At the back of a robot's rectangular top frame, this part joins two side rails of 25 mm square tube that stand 480 mm apart, flush with their tops and ends. An air tank with its compressor, 5.3 kg together, stands over it and over a second tube like the rails; on this one it has two M6 bolts, 145 mm either side of the centreline and 12.5 mm from the rear edge, each inside a spacer sleeve 11.8 mm across. A deck sheet is screwed on top 225 mm either side, and a rear panel behind at 70 and 210 mm either side, all with 4.2 mm tapping screws. Two people lift the 55 kg robot by its ends, so 270 N may act at mid-length. One a year.

I saw 480 mm of 25 × 2 mm square tube in 6063-T6, the same section as the rails, so the corners weld flush. A lift of 270 N at the middle gives 270 × 480 / 4 = 32 N m and 25 MPa, well away from the softened metal at the ends.

The tank's bolts decide the holes. Clamped straight through, an M6 bolt would crush the hollow tube. So the top wall has a 6.6 mm hole for the bolt alone, and the bottom wall a 12 mm hole through which the sleeve slides up until it bears under the top wall. That section is the weakest, but a lift puts only 135 N × 95 mm = 13 N m there, about 15 MPa.

Six 3.3 mm pilot holes take the tapping screws, two on top and four in the rear face.

The model, in FreeCAD:

```python
"""Rear tube. It lies along x, with the origin at the middle of its length and section; z is up, and its rear face looks toward +y, here called LEFT."""

import FreeCAD as App
import Part
from FreeCAD import Vector

TUBE, TUBE_WALL, TUBE_CORNER = 25, 2, 1
RIM_Y = 265
RIM_INNER = RIM_Y - TUBE
REAR_SCREW_Y, DECK_SCREW_Y = (-210, -70, 70, 210), (-225, 225)
SLEEVE_HOLE = 12  # sleeves keep the tank bolts from crushing the tubes
PILOT = 3.3
CLEAR = {3: 3.4, 4: 4.5, 5: 5.5, 6: 6.6}
TANK_FOOT_Y = 145
TANK_BOLT_Y = (-TANK_FOOT_Y, TANK_FOOT_Y)

CROSS_TUBE = 2 * RIM_INNER
UP, DOWN, LEFT = Vector(0, 0, 1), Vector(0, 0, -1), Vector(0, 1, 0)
DECK_HOLES = [(y, face, d) for ys, face, d in ((TANK_BOLT_Y, UP, CLEAR[6]), (TANK_BOLT_Y, DOWN, SLEEVE_HOLE), (DECK_SCREW_Y, UP, PILOT)) for y in ys]
REAR_HOLES = DECK_HOLES + [(y, LEFT, PILOT) for y in REAR_SCREW_Y]


def square_bar(length, size):
    return Part.makeBox(length, size, size, Vector(-length / 2, -size / 2, -size / 2))


def hole_mouth(along, face):
    return Vector(along, 0, 0) + face * (TUBE / 2)


def drilled_tube(length, holes):
    outside = square_bar(length, TUBE)
    corners = [e for e in outside.Edges if e.BoundBox.XLength > length / 2]
    tube = outside.makeFillet(TUBE_CORNER, corners)
    tube = tube.cut(square_bar(length, TUBE - 2 * TUBE_WALL))
    drills = [Part.makeCylinder(d / 2, 2 * TUBE_WALL, hole_mouth(along, face), face * -1) for along, face, d in holes]
    return tube.cut(drills)


result = drilled_tube(CROSS_TUBE, REAR_HOLES)
Part.show(result)
```
